Two spinning discs under a cleaning robot carry its mop pads. The owner pulls each off downward by hand. The datum is the lower end of the drive spindle, on its axis, with the mop raised.

- Spindle: steel hexagon, 8 mm across flats, 4 mm high, then 6 mm round.
- Pad: 125 mm across with a 35 mm hole; its back lies 3 mm below the datum and sticks to hook tape.
- Above: a plate 36 mm across at 2.3 mm, with a 14 mm hole that leaves 6 mm of height; further out, the robot's floor at 4 mm.
- Lowered, the spindle pushes the pad 2.8 mm deeper than a level floor. The pile takes 0.5 mm. The disc must yield by the rest, with about 5 N, and let the pad tilt.
- Water drips on from above, 23 to 30 mm from the axis, and must reach the pad.
- 0.2 N m at 180 rpm, 0.48 N m in a jam.
- 100,000 a year.

The 2.3 mm of spring could come from a separate part, but moulded arms cost nothing extra. Three curved arms join the hub to the ring that bears the pad. Each is 5 mm wide, 1.4 mm thick and about 34.5 mm long. In ABS they give 3 × 12 × 2,200 × 1.14 / 34.5³ = 2.2 N/mm, so about 5 N at full yield, with roughly 18 MPa in the arms themselves.

Their roots set the size of the necks by which they hang. Necks only 8° or 2.8 mm wide at the hub would go with arms 40 mm long and 1.6 mm thick, whose end moment of 1.6 N × 20 mm = 32 N mm twists the neck. That would give 32 / (0.24 × 2.8 × 1.6²) = 19 MPa of shear, as bad as 32 MPa of pull. ABS yields at about 40 MPa, so too little would be left for sharp corners in the slits and for a jam, which pushes each neck sideways with 8 N. The necks at both ends of the arms are therefore 15° wide, which is 5.2 mm at the hub, and the slits' corners are rounded to 0.7 mm. The end moment of 1.7 N × 17 mm = 29 N mm then gives 29 / (0.28 × 5.2 × 1.4²) = 10 MPa of shear, or 18 MPa of pull. The jam's 8 N passes some 8 mm from the neck's middle and adds 8 × 8 / (1.4 × 5.2² / 6) = 10 MPa, so the sum of 28 MPa stays below yield.

The arms lie higher than the pad's plane, yet 0.9 mm under the plate above. Slits of 1.5 mm between them also let water down. Further out the ring is 1.8 mm thick, with sixteen 7 mm holes for water. Eight ribs and a turned-up rim keep it flat. At 120 mm it leaves the pad's edge soft.

The hub's hexagon socket, 8.25 mm wide at its mouth, takes the torque. Under it is a seat for a 6 × 3 mm magnet, which holds the steel spindle and lets go at a pull.

CAD program (FreeCAD, mm):

```python
"""Mop disc. The ring that carries the pad hangs on curved spring arms, which press it on the floor and let it rise and tilt.

z points up; the brief's datum, the spindle's lower end, is at z = 17."""

import math
import FreeCAD as App
import Part
from FreeCAD import Vector

THIN = 1.8
STEEP = 0.6
LAND = 2.6
HEX = 8
PAD_D = 125
PAD_HUB_D = 35
SPINDLE_FOOT_Z = 17


def sin(angle):
    return math.sin(math.radians(angle))


def cos(angle):
    return math.cos(math.radians(angle))


def tan(angle):
    return math.tan(math.radians(angle))


def polar(radius, angle):
    """A point in plan; the angle runs anticlockwise from -y."""
    return Vector(radius * sin(angle), -radius * cos(angle), 0)


def outline(points):
    """A section of (radius, z); a third number rounds that one corner."""
    corners = [Vector(p[0], 0, p[1]) for p in points]
    rounds = []
    for i, (x, z, *corner) in enumerate(points):
        p = corners[i]
        if corner:
            r = corner[0]
            u = (corners[i - 1] - p).normalize()
            v = (corners[(i + 1) % len(corners)] - p).normalize()
            half = u.getAngle(v) / 2
            reach = r / math.tan(half)
            middle = p + (u + v).normalize() * (r / math.sin(half) - r)
            rounds.append((p + u * reach, middle, p + v * reach))
        else:
            rounds.append((p,))
    edges = []
    for i, points_at in enumerate(rounds):
        if len(points_at) == 3:
            edges.append(Part.Arc(*points_at).toShape())
        edges.append(Part.LineSegment(points_at[-1], rounds[(i + 1) % len(rounds)][0]).toShape())
    return Part.Face(Part.Wire(edges))


def hexagon(across, z):
    r = across / 2 / cos(30)
    return Part.makePolygon([Vector(r * cos(60 * k), r * sin(60 * k), z) for k in (0, 1, 2, 3, 4, 5, 0)])


def slit_outline(corners, radius):
    """A face on the floor plan with rounded corners of (radius, angle), joined by an arc and a radial line in turn."""
    count = len(corners)
    rounds = []
    for i, (r, a) in enumerate(corners):
        before, after = corners[i - 1], corners[(i + 1) % count]
        arc_to, line_to = (after, before) if i % 2 == 0 else (before, after)
        centre_r = r + math.copysign(radius, line_to[0] - r)
        turn = math.copysign(math.degrees(math.asin(radius / centre_r)), arc_to[1] - a)
        centre = polar(centre_r, a + turn)
        middle = centre + (polar(r, a) - centre).normalize() * radius
        on_arc, on_line = polar(r, a + turn), polar(centre_r * cos(turn), a)
        rounds.append((on_line, middle, on_arc) if i % 2 == 0 else (on_arc, middle, on_line))
    edges = []
    for i, (r, a) in enumerate(corners):
        start, end = rounds[i][2], rounds[(i + 1) % count][0]
        edges.append(Part.Arc(*rounds[i]).toShape())
        if i % 2 == 0:
            edges.append(Part.Arc(start, polar(r, (a + corners[i + 1][1]) / 2), end).toShape())
        else:
            edges.append(Part.LineSegment(start, end).toShape())
    return Part.Face(Part.Wire(edges))


DISC_Z = 14
HUB_Z = 13
FLOAT_ARMS, FLOAT_R, FLOAT_Z, FLOAT_SLIT, FLOAT_TURN, FLOAT_NECK = 3, (20.5, 25.5), (17, 18.4), 1.5, 86, 15  # the spring arms: count, radii, heights, slit, and in degrees their free length and the necks at their ends

rim, hub, (r0, r1), (under, top), pitch = PAD_D / 2 - 2.5, PAD_HUB_D / 2 - 0.5, FLOAT_R, FLOAT_Z, 360 / FLOAT_ARMS
ring_r = r1 + FLOAT_SLIT
post_top = SPINDLE_FOOT_Z + 5

outside = [(0, HUB_Z), (hub - 0.2, HUB_Z, 0.6), (hub, under, 0.8), (ring_r + 0.1, under), (ring_r + 0.2, DISC_Z), (rim, DISC_Z), (rim - 0.4, DISC_Z + 4, 1)]
inside = [(rim - 2.2, DISC_Z + 4), (rim - 2.3, DISC_Z + THIN, 0.8), (ring_r + THIN, DISC_Z + THIN, 0.8), (ring_r + THIN - 0.1, top), (hub - THIN + 0.2, top), (hub - THIN, HUB_Z + THIN, 0.8)]
post = [(12.6 / 2 + (post_top - HUB_Z - THIN) * tan(STEEP), HUB_Z + THIN, 0.8), (12.6 / 2, post_top), (0, post_top)]
carrier = outline(outside + inside + post).revolve(Vector(0, 0, 0), Vector(0, 0, 1), 360)

rib = Part.makeBox(rim - 1.5 - (ring_r + 1), 1.2, 2.8, Vector(ring_r + 1, -0.6, DISC_Z + 1))
ribs = [rib.rotated(Vector(0, 0, 0), Vector(0, 0, 1), 45 * k) for k in range(8)]
carrier = carrier.multiFuse(ribs).removeSplitter()

link = FLOAT_TURN + FLOAT_NECK
slit = slit_outline([
    (r0 - FLOAT_SLIT, 0), (r0 - FLOAT_SLIT, link + 4),  # on the arm's inner side, from its root on the hub
    (r1, link + 4), (r1, FLOAT_TURN + pitch),
    (ring_r, FLOAT_TURN + pitch), (ring_r, link),  # round the next arm, to its end on the ring
    (r0, link), (r0, 0),
], 0.7)  # sharp corners would crack the necks
slit = slit.translated(Vector(0, 0, under)).extrude(Vector(0, 0, top - under))
slits = [slit.rotated(Vector(0, 0, 0), Vector(0, 0, 1), pitch * k) for k in range(FLOAT_ARMS)]
carrier = carrier.cut(slits)

holes = [Part.makeCylinder(7 / 2, THIN, Vector(r * cos(45 * k + 22.5), r * sin(45 * k + 22.5), DISC_Z)) for k in range(8) for r in (34, 47)]  # let the water through
carrier = carrier.cut(holes)

across = HEX + 0.25
socket = Part.makeLoft([hexagon(across - 2 * 5 * tan(STEEP), SPINDLE_FOOT_Z), hexagon(across, post_top)], True, True)
carrier = carrier.cut(socket)

bore_z = SPINDLE_FOOT_Z - 3
carrier = carrier.cut(Part.makeCylinder(6.05 / 2, LAND, Vector(0, 0, bore_z)))
carrier = carrier.cut(Part.makeCone(6.05 / 2, 6.05 / 2 + (3 - LAND) * tan(STEEP), 3 - LAND, Vector(0, 0, bore_z + LAND)))
carrier = carrier.cut(Part.makeCylinder(3 / 2, bore_z - HUB_Z, Vector(0, 0, HUB_Z)))

result = carrier
Part.show(result)
```
